- Top of a machine cutting torch. It takes in oxygen and acetylene and feeds three tubes through three hand valves.
- Datum: centre of the barrel's upper end, z upward. The barrel is 31.75 mm outside and 25.4 mm inside.
- Tubes, 6.35 mm in diameter: cutting oxygen at (0, 0), preheat oxygen at (4, 7), fuel at (−4, 7).
- Two hose nipples with 7.9 mm spigots, 4 mm long, point upward. Their nuts are 16 mm over the corners.
- Valve bonnets: M12 × 1, with an O-ring room 13 mm wide and 2 mm deep. The needles close 16 mm below the bonnet's seat; the preheat needle meters in a 2 mm bore. Knobs are 25.4 mm across.
- Oxygen at 5 bar, acetylene at 0.3 bar. No leak between them, and no alloy above 65 % copper.
- Tubes, nipples and barrel are silver brazed in.
- Needed: 4,000 a year.

Oxygen and fuel pass within millimetres of each other, so the metal must be free of pores. Hot-forged brass is dense, takes silver brazing and stays below 65 % copper. The forging parts along the middle plane and carries 1 mm of stock on machined faces.

Oxygen comes down a column at y −11 into the cutting valve's chamber, and a slanted 2 mm hole leads it on to the preheat valve. One inlet thus serves both. Fuel has its own column at y 7.

The two side valves stand 38.5 mm apart in height, which leaves 13 mm between their knobs for fingers. The fuel inlet ends 20 mm above the oxygen inlet, so a spanner reaches either nut.

A 25.3 mm spigot, 6 mm long, centres the barrel. The tube sockets are 6.5 mm for a brazing gap, with 1.5 mm of brass between neighbours. All ways are drilled straight from outside.

CAD program (CadQuery, mm):

```python
"""Torch head."""

import math
import cadquery as cq

X, Y, Z = cq.Vector(1, 0, 0), cq.Vector(0, 1, 0), cq.Vector(0, 0, 1)


def lean(height, angle=1):
    return height * math.tan(math.radians(angle))


LEAD_IN = 0.4
TORCH_D = 31.75
TORCH_WALL = 3.175
TUBE_SOCKET = 6.5
FUEL_Y, OXYGEN_Y, COLUMN_R, FUEL_TOP, OXYGEN_TOP = 7, -11, 8.5, 67, 47
TUBES = [(0, 0), (4, FUEL_Y), (-4, FUEL_Y)]  # cutting oxygen, preheat oxygen, fuel
VALVE_LOW = 16.5
VALVE_HIGH = 55
VALVE_R = 9.5
VALVE_SEAT = 16
PREHEAT_SEAT = 2
VALVES = [((0, -22.5, VALVE_LOW), -Y), ((23, FUEL_Y, VALVE_LOW), X), ((16, FUEL_Y, VALVE_HIGH), X)]
HEAD_SPIGOT = (TORCH_D - 2 * TORCH_WALL - 0.1, 6)
NIPPLE_FACE = 17
NIPPLE_SOCKET = (8, 4.2)
BONNET_GLAND = (13, 2)
HEAD_PASSAGES = [  # at, way, d, depth
    *[((x, y, 0), Z, d, z) for (x, y), d, z in zip(TUBES, (3.5, 3, 5), (VALVE_LOW + 1.6, VALVE_LOW + 1.6, VALVE_HIGH - 1))],
    ((0, OXYGEN_Y, OXYGEN_TOP - NIPPLE_SOCKET[1]), -Z, 4, OXYGEN_TOP - NIPPLE_SOCKET[1] - VALVE_LOW),
    *[(cq.Vector(at) - way * VALVE_SEAT, -way, 3, depth) for (at, way), depth in zip(VALVES[::2], (6.7, 4.2))],
    (cq.Vector(VALVES[1][0]) - X * VALVE_SEAT, -X, PREHEAT_SEAT - 0.2, 3.3, PREHEAT_SEAT),  # reamed
]
HEAD_SLANTS = [((1.5, FUEL_Y, FUEL_TOP - 3.5), (1, 0, -3), 3, 7), ((2.1, -11.2, VALVE_LOW), (12.5, 29.5, 0), 2, 18)]  # fuel inlet; oxygen on to the preheat valve
VALVE_THREAD = (12, 8.5)
VALVE_FACE, VALVE_ROOMS = 20, [BONNET_GLAND, VALVE_THREAD, (11, 10.2), (8, VALVE_SEAT)]


def turned(at, way, points, x=None):
    """A turned piece from its outline as (r, z), with z along way."""
    way = cq.Vector(way)
    x = x or cq.Plane(at, normal=way).xDir
    plane = cq.Plane(at, x, x.cross(way))
    return cq.Workplane(plane).polyline(points).close().revolve(360, (0, 0, 0), (0, 1, 0))


def drill(at, way, d, depth, size=None):
    """The tool for a drilled or reamed hole, with the drill's point."""
    r, top = d / 2, (size or d) / 2
    reamed = [(top, depth)] if size else []
    return turned(at, way, [(0, -0.5), (top, -0.5), *reamed, (r, depth), (0, depth + lean(r, 31))])


def torch_head_forging():
    """Parted at x = 0; every face that is machined has 1 of stock."""
    rim, spigot = TORCH_D / 2, HEAD_SPIGOT[0] / 2 + 1
    head = turned(
        (0, 0, 0), Z,
        [(0, -HEAD_SPIGOT[1] - 1.9), (spigot, -HEAD_SPIGOT[1] - 1), (spigot, -1.3), (rim, -1), (rim, 4.6), (0, 6)],
    )

    # web and oxygen column
    width = 2 * COLUMN_R - 1
    roof = (
        cq.Workplane("XZ")
        .polyline([(-10, 0), (10, 0), (10, OXYGEN_TOP + 0.9), (0, OXYGEN_TOP + 1.6), (-10, OXYGEN_TOP + 0.9)])
        .close()
        .extrude(30, both=True)
    )
    web = (
        cq.Workplane("XY", origin=(0, (FUEL_Y + OXYGEN_Y) / 2, VALVE_LOW))
        .slot2D(FUEL_Y - OXYGEN_Y + width, width, 90)
        .extrude(OXYGEN_TOP)
        .intersect(roof)
    )
    head = head.union(web)

    column = [(0, 2), (COLUMN_R, 2), (COLUMN_R, FUEL_TOP - 6), (7, FUEL_TOP - 3), (7, FUEL_TOP + 1), (0.2, FUEL_TOP + 1.5), (0, FUEL_TOP + 1.5)]
    head = head.union(turned((0, FUEL_Y, 0), Z, column))

    boss = [(0, -27), (VALVE_R - 2, -27), (VALVE_R, -23), (VALVE_R, 1), (0.2, 1.6), (0, 1.6)]
    head = head.union(turned(*VALVES[0], boss, Z))
    for (x, y, z), way in VALVES[1:]:
        boss = [(0, -3), (VALVE_R - 2, -3), (VALVE_R + 0.7, 0), (VALVE_R + 0.7 - lean(x + 1, 3.5), x + 1), (0, x + 1)]
        head = head.union(turned((0, y, z), way, boss, Z))

    # dome behind the fuel valve
    dome = (
        cq.Workplane("XZ", origin=(0, FUEL_Y, VALVE_HIGH))
        .moveTo(-15, 0)
        .lineTo(0, 0)
        .lineTo(0, 8)
        .lineTo(-8, 7.5)
        .tangentArcPoint((-15, 0), relative=False)
        .close()
        .revolve(360, (0, 0, 0), (1, 0, 0))
    )
    return head.union(dome)


spigot, length = HEAD_SPIGOT
head = torch_head_forging().cut(
    turned((0, 0, 0), Z, [(0, -10), (20, -10), (20, 0), (spigot / 2, 0), (spigot / 2, -length), (0, -length)])
)

for y, z in ((OXYGEN_Y, OXYGEN_TOP), (FUEL_Y, FUEL_TOP)):
    seat = cq.Workplane("XY", origin=(0, y, z))
    head = head.cut(seat.circle(NIPPLE_FACE / 2).extrude(25))
    head = head.cut(seat.circle(NIPPLE_SOCKET[0] / 2).extrude(-NIPPLE_SOCKET[1]))

gland_r = BONNET_GLAND[0] / 2
valve_room = [(0, -2), (VALVE_FACE / 2, -2), (VALVE_FACE / 2, 0), (gland_r + LEAD_IN, 0), (gland_r, LEAD_IN)]
for d, depth in VALVE_ROOMS:
    if valve_room[-1][0] != d / 2:
        valve_room.append((d / 2, valve_room[-1][1]))
    valve_room.append((d / 2, depth))
valve_room.append((0, VALVE_SEAT))
for at, way in VALVES:
    head = head.cut(turned(at, -way, valve_room))

head = head.cut(
    cq.Workplane("XY", origin=(0, 0, -length)).pushPoints(TUBES).circle(TUBE_SOCKET / 2).extrude(length)
)
for hole in HEAD_PASSAGES + HEAD_SLANTS:
    head = head.cut(drill(*hole))

result = head
```
